The satellite antenna has to sit at the very top of the robot, and the only thing up there is a lidar that we may not drill or glue. Design what holds one on the other.

The lidar's head is a smooth cylinder 102.4 mm in diameter with a flat top. It scans through its side all round, up to 12 mm below that top, so nothing may hang lower. The antenna is 42 x 48 mm and 14 high, with corners of 12 mm radius, and weighs 60 g. It must look straight up with no metal over it. Its 4 mm lead leaves at the middle of a short side, toward the rear.

Expect sun, rain and constant shaking on rough ground. The lidar goes back to its maker for service, so the holder must come off with small hand tools. We make 12 robots a year.

Friction on the smooth rim is all the lidar allows, so this is a clamp ring with a roof. The ring's bore is 102.4 mm and its wall 3 mm. Its skirt hangs 11 mm down and ends 1 mm above the scanned band.

A slit 1.6 mm wide at the rear lets it close. It also runs 20 mm into the roof, because a closed disc would keep the ring stiff. Two ears beside it take one M3 screw and nut. A hex key and a small spanner free the cap.

On the roof, a rim 7 mm high surrounds the antenna with 0.3 mm of play all round. The top stays open to the sky. A 12 mm gap at the rear lets the lead out. The antenna is glued in place.

Ring, ears and seat in one piece would need a costly mould for 12 a year, so it is sintered in nylon powder. PA12 flexes at the slit and has no metal to shade the antenna.

The part in OpenSCAD (millimetres):

```openscad
// Lidar cap. A slit clamp ring on the lidar's top, z = 0, with a seat for the satellite antenna.

$fn = 192;
eps = 0.01;

LIDAR_D = 103;
LIDAR_CAP_WALL = 3;
LIDAR_CAP_SKIRT = 11;
ANTENNA = [42, 48];
CLEAR = 3.4;  // M3

CAP_SCREW = [5, -LIDAR_D / 2 - 7, -LIDAR_CAP_SKIRT / 2];

r = LIDAR_D / 2 - 0.3;
wall = LIDAR_CAP_WALL;

module rounded_rectangle(x, y, radius) {
    offset(r = radius)
        square([x - 2 * radius, y - 2 * radius], center = true);
}

module ring() {
    rotate_extrude()
        polygon([
            [r, -LIDAR_CAP_SKIRT], [r + wall, -LIDAR_CAP_SKIRT], [r + wall, wall],
            [0, wall], [0, 0], [r, 0]
        ]);
}

module antenna_seat() {
    translate([0, 0, wall - eps])
        linear_extrude(7 + eps)
            difference() {
                rounded_rectangle(ANTENNA.x + 16, ANTENNA.y + 12, 18);
                rounded_rectangle(ANTENNA.x + 0.6, ANTENNA.y + 0.6, 12);
                translate([0, -ANTENNA.y / 2])
                    square([12, 20], center = true);
            }
}

difference() {
    union() {
        ring();
        // clamp ears
        translate([0, CAP_SCREW.y + 1, -LIDAR_CAP_SKIRT / 2])
            cube([2 * CAP_SCREW.x, 11, LIDAR_CAP_SKIRT], center = true);
        antenna_seat();
    }

    // slit
    translate([0, -r, 0])
        cube([1.6, 40, 40], center = true);

    // clamp screw
    translate([0, CAP_SCREW.y, CAP_SCREW.z])
        rotate([0, 90, 0])
            cylinder(d = CLEAR, h = 2 * CAP_SCREW.x + 2 * eps, center = true);
}
```
